One arm has to serve all four corners of a freestyle quadcopter: 800 a year, plus spares. Measure from the motor's axis.

- Motor: foot 23 mm across, four M3 threads 3.2 mm deep on a 16 mm circle at 45 degrees to the arm, and a 7 mm hole wanted under the shaft. Its screws are M3 x 6 and come from below.
- Body: two plates clamp the arm with M3 screws 74 and 90 mm inboard. The arm lies at 30 degrees to the craft's cross axis, and its centre line meets the craft's centre plane 99.9 mm inboard. The mirrored arm meets it there.
- Tip: a soft bumper with a slot 6.4 mm high slides over it and needs an M3 thread 14.5 mm outboard.
- Top: an 8 mm wide circuit board is taped on, 28 to 64 mm inboard.

Thrust is 17 N up. A 150 N push up on the bumper's foot, 17 mm outboard, must not bend it for good. Every gram counts.

The 150 N push decides the section. At the outer clamp hole the moment is 150 x 91 = 13,650 N mm. A bar 10 x 6 mm with a 3.2 mm hole has a modulus of 40.8 mm³, so it sees 335 MPa. That calls for 7075-T6, which yields at about 500. The 6 mm thickness also suits the bumper's slot.

Milling allows a hollow underside. A 3 mm deep pocket is wide under the motor and narrows toward the root, where the moment is larger; it ends 58 mm inboard. A second short pocket lies between the clamp holes.

Under the motor a 3 mm floor remains. The M3 x 6 screws enter 3 mm of the 3.2 mm thread, and their heads lie inside the pocket.

The root ends in a symmetrical point with flanks at 60 degrees to the arm. Either flank can lie along the centre plane, so left and right need no separate part. It stops 0.1 mm short, so neighbours do not jam. The top edge has a 0.5 mm chamfer.

The model, in FreeCAD:

```python
"""Arm."""

import math
import FreeCAD as App
import Part
from FreeCAD import Vector

MOTOR_X = 86.5
ARM_ANGLE = 30
ARM_T = 6
M3_CLEAR = 3.2
ARM_HALF, ROOT_HALF = 5, 6.5
ARM_LENGTH = MOTOR_X / math.cos(math.radians(ARM_ANGLE)) - 0.1  # the roots butt at the centre line
ARM_BOLTS = (74, 90)  # from the motor
PAD_HALF, PAD_END, PAD_END_HALF = 13, 19, 5.2
ARM_SIDE = [(PAD_END, PAD_END_HALF, 2), (1, PAD_HALF, 5), (-8, 10.5, 6), (-19, ARM_HALF, 6), (-77, ARM_HALF, 10), (-84, ROOT_HALF, 10),
            (ROOT_HALF * math.tan(math.radians(ARM_ANGLE)) - ARM_LENGTH, ROOT_HALF, 1)]
MOTOR_PCD, SHAFT_HOLE = 16, 7  # standard 16 x 16 motor foot with four M3
ARM_CHAMFER, GUARD_BOLT = 0.5, (14.5, 0)
ARM_POCKET, POCKET_DEEP = [(11, 7, 3.2), (1, 11.4, 4), (-7.5, 9, 4), (-18.6, 3.5, 6), (-58, 2.2, 2.1)], 3
ROOT_POCKET = (-82, 8.4, 6)  # x, length, width


def rounded(corners):
    """A polygon through (x, y, radius) corners."""
    arcs = []
    for before, (x, y, radius), after in zip(corners[-1:] + corners[:-1], corners, corners[1:] + corners[:1]):
        corner = Vector(x, y, 0)
        a = (Vector(before[0], before[1], 0) - corner).normalize()
        b = (Vector(after[0], after[1], 0) - corner).normalize()
        half = a.getAngle(b) / 2
        reach = radius / math.tan(half)
        middle = (a + b).normalize() * (radius / math.sin(half) - radius)
        arcs.append((corner + a * reach, corner + middle, corner + b * reach))
    edges = []
    for arc, following in zip(arcs, arcs[1:] + arcs[:1]):
        edges.append(Part.Arc(*arc).toShape())
        edges.append(Part.LineSegment(arc[2], following[0]).toShape())
    return Part.Face(Part.Wire(edges))


def about_x(side, *tip):
    """An outline from its upper half."""
    return rounded(side + list(tip) + [(x, -y, r) for x, y, r in side[::-1]])


def slot(x, length, width):
    r = width / 2
    left, right = x - length / 2 + r, x + length / 2 - r
    return Part.Face(Part.Wire([
        Part.LineSegment(Vector(left, -r, 0), Vector(right, -r, 0)).toShape(),
        Part.Arc(Vector(right, -r, 0), Vector(right + r, 0, 0), Vector(right, r, 0)).toShape(),
        Part.LineSegment(Vector(right, r, 0), Vector(left, r, 0)).toShape(),
        Part.Arc(Vector(left, r, 0), Vector(left - r, 0, 0), Vector(left, -r, 0)).toShape(),
    ]))


def motor_holes():
    angles = [math.radians(45 + 90 * i) for i in range(4)]
    return [(MOTOR_PCD / 2 * math.cos(a), MOTOR_PCD / 2 * math.sin(a)) for a in angles]


def hole(radius, x=0, y=0):
    return Part.makeCylinder(radius, ARM_T + 2, Vector(x, y, -1))


arm = about_x(ARM_SIDE, (-ARM_LENGTH, 0, 1)).extrude(Vector(0, 0, ARM_T))
arm = arm.makeChamfer(ARM_CHAMFER, [e for e in arm.Edges if e.CenterOfMass.z > ARM_T - 0.01])

cuts = [face.extrude(Vector(0, 0, POCKET_DEEP)) for face in (about_x(ARM_POCKET), slot(*ROOT_POCKET))]
cuts += [hole(M3_CLEAR / 2, x, y) for x, y in motor_holes() + [(-back, 0) for back in ARM_BOLTS]]
cuts.append(hole(SHAFT_HOLE / 2))
cuts.append(hole(1.5, *GUARD_BOLT))  # M3
for tool in cuts:
    arm = arm.cut(tool)

result = arm.removeSplitter()
Part.show(result)
```
